- The straight part of a robot's upper arm, between shoulder and elbow.
- It joins two aluminium collars, turned to suit, which reach 22 mm into its ends and are glued there, with 0.4 mm of play on the diameter. Their shoulders are 249 mm apart.
- One 4 mm dowel at each end, 8 mm from the end face, sets the collars' angle to each other. Both are on the same side.
- Bending: up to 200 N m, the shoulder drive's peak. One end may turn by no more than 1 mrad against the other.
- Outside diameter: up to 102 mm, the elbow collar's.
- A 5 mm cable bundle runs inside.
- Low mass counts, since the shoulder lifts it.
- 120 a year.

Stiffness sizes this part, not strength. Drawn 6061 tube of 96 x 3 mm has a second moment of area of 949,000 mm⁴. Under 200 N m over 249 mm its ends turn by 200,000 × 249 / (69,000 × 949,000) = 0.76 mrad. The stress is only 10 MPa. A 76 x 2.5 mm tube would turn 1.8 mrad and miss the limit.

A large diameter with a thin wall gives this stiffness for the least mass, about 0.6 kg, and stays inside the elbow collar's 102 mm. The bore of 90 mm leaves the cables more than enough room.

The tube is sawn to 249 mm. Both dowel holes are reamed in one jig, because any error between them would twist elbow against shoulder. They go through one wall only. The rest of the surface stays plain. Only the outside is painted: the bore stays bare, because the collars are glued into it and paint would peel under the load.

The model, in CadQuery:

```python
"""Upper arm tube."""

import cadquery as cq

ARM_DOWEL = dict(d=4, long=8, from_end=8)  # clocks each spigot in its socket, and each tube on its collars
SHOULDER = dict(reach=80)
ELBOW = dict(reach=70)
UPPER_ARM = 425
UPPER_TUBE = dict(d=96, wall=3)
COLLARS = {
    "Shoulder collar": dict(flare=18),
    "Elbow collar": dict(flare=8),
}
UPPER_TUBE["long"] = UPPER_ARM - SHOULDER["reach"] - ELBOW["reach"] - COLLARS["Shoulder collar"]["flare"] - COLLARS["Elbow collar"]["flare"]

tube = UPPER_TUBE

piece = (
    cq.Workplane("XY")
    .circle(tube["d"] / 2)
    .circle(tube["d"] / 2 - tube["wall"])
    .extrude(tube["long"])
)

dowels = (
    cq.Workplane("YZ", origin=(-tube["d"] / 2, 0, 0))
    .pushPoints([(0, z) for z in (ARM_DOWEL["from_end"], tube["long"] - ARM_DOWEL["from_end"])])
    .circle(ARM_DOWEL["d"] / 2)
    .extrude(ARM_DOWEL["long"])
)

result = piece.cut(dowels)  # both through the wall at -X only
```
